- Holds four steering servos in a cross, in the dry tail of an underwater vehicle.
- Datum: the aft face of a mounting plate, x = 0, counted aft; the vehicle's axis is the centre. The plate has four 3.2 mm holes on radius 26, at 45° to the servos, and a 24 mm middle hole for their leads.
- Servos: 35 x 15 mm bodies, every 90°, from 8.5 to 37.5 mm off the axis. Output axes at x = 39; each body runs from x = 11.5 to 46.5. Each lead, three 1.1 mm wires side by side, leaves the end toward the plate, 10 mm off the axis.
- The servos' ears rest 28 mm off the axis. Their 2.2 x 6.5 tapping screws stand at x = 8.5 and 49.5.
- Fin shafts come in to 33 mm off the axis at x = 64.
- Each servo gives 0.75 N m, and its gear pushes sideways with 75 N.
- Production: 20 a year.

Four pockets facing four ways would take a mill several set-ups. At 20 a year, one powder-printed piece in PA12 needs no tool and no assembly.

The body is a cross of arms 21 mm wide and 56 mm across, so its ends are the seats for the ears at 28 mm. Each pocket is 35.6 x 15.6 mm, 0.3 mm wider than the servo all round, and leaves side walls of 2.7 mm. The pockets cross in the middle, where corner posts join the walls.

The ear screws bite into 1.7 mm holes, 7 mm deep. They stand 41 mm apart. The one farther from the plate lies almost under the gear's teeth, so it takes nearly all of the 75 N sideways.

At the plate the cross ends in a flange 64 mm across and 4 mm thick, with four holes for M3. A 24 mm bore behind the servos gathers their leads and passes them through the plate. A servo goes in with its lead on, so the 1.1 mm wires must slide down between the body and the pocket's end wall, where a plain pocket has 0.6 mm at most. Each pocket therefore has a groove 5 mm wide and 1 mm deep down the middle of the wall toward the plate, from the ear's seat to the bore, which makes that 1.6 mm. That leaves 0.85 mm of plastic beside the ear screw's hole, but this screw takes hardly any of the gear's push.

The model, in build123d:

```python
"""Servo holder, from its aft end: X runs forward along the vehicle's axis, and the plate's aft face is at x = 53.

FIN_X, SERVO_X, HOLDER_X and SERVO_PLATE_X count forward from the tip of the vehicle's tail.
"""

from build123d import *

AFT = Rot(0, -90, 0)
UP = (Align.CENTER, Align.CENTER, Align.MIN)
DOWN = (Align.CENTER, Align.CENTER, Align.MAX)


def radial(x, r, angles):
    """Places on a cylinder about X, looking outward."""
    return [Pos(x, 0, 0) * Rot(a, 0, 0) * Pos(0, 0, r) for a in angles]


def spaced(count, first=0):
    return [first + 360 * k / count for k in range(count)]


FIN_X = 224
FIN_ANGLES = spaced(4)
MODULE = 1
FOLLOWER_TEETH = 30
LEADER_TEETH = 20
SERVO_X = FIN_X + MODULE * (FOLLOWER_TEETH + LEADER_TEETH) / 2
SERVO_L = 35
SERVO_W = 15
SERVO_NOSE = 7.5
SERVO_EAR_Z = 28
SERVO_EARS = (-10.5, 30.5)
HOLDER_X, HOLDER_ARM_W, HOLDER_FLANGE_T, HOLDER_FLANGE_R, HOLDER_BORE_R, HOLDER_BOLT_R, HOLDER_BOLTS = 235, 21, 4, 32, 12, 26, spaced(4, 45)
SERVO_PLATE_X = 288
LEAD_GROOVE_W, LEAD_GROOVE_DEPTH = 5, 1  # in each pocket's wall toward the plate

length, nose = SERVO_PLATE_X - HOLDER_X, SERVO_X - HOLDER_X
with BuildPart() as holder:
    with BuildSketch(Plane.YZ):
        Rectangle(HOLDER_ARM_W, 2 * SERVO_EAR_Z)
        Rectangle(2 * SERVO_EAR_Z, HOLDER_ARM_W)
    extrude(amount=length)
    with BuildSketch(Plane.YZ.offset(length)):
        Circle(HOLDER_FLANGE_R)
        with PolarLocations(HOLDER_BOLT_R, len(HOLDER_BOLTS), HOLDER_BOLTS[0]):
            Circle(1.7, mode=Mode.SUBTRACT)
    extrude(amount=-HOLDER_FLANGE_T)
    with Locations(*radial(nose - SERVO_NOSE + SERVO_L / 2, 0, FIN_ANGLES[:2])):
        Box(SERVO_L + 0.6, SERVO_W + 0.6, 2 * HOLDER_FLANGE_R, mode=Mode.SUBTRACT)
        Box(SERVO_L / 2 + 0.3 + LEAD_GROOVE_DEPTH, LEAD_GROOVE_W, 2 * HOLDER_FLANGE_R, align=(Align.MIN, Align.CENTER, Align.CENTER), mode=Mode.SUBTRACT)  # the lead slides down here as its servo goes in
    with Locations(Pos(length, 0, 0) * AFT):
        Cylinder(HOLDER_BORE_R, length - nose - SERVO_L + SERVO_NOSE, align=UP, mode=Mode.SUBTRACT)  # for the servo leads
    with Locations(*[p for x in SERVO_EARS for p in radial(nose + x, SERVO_EAR_Z, FIN_ANGLES)]):
        Cylinder(0.85, 7, align=DOWN, mode=Mode.SUBTRACT)

result = holder.part
```
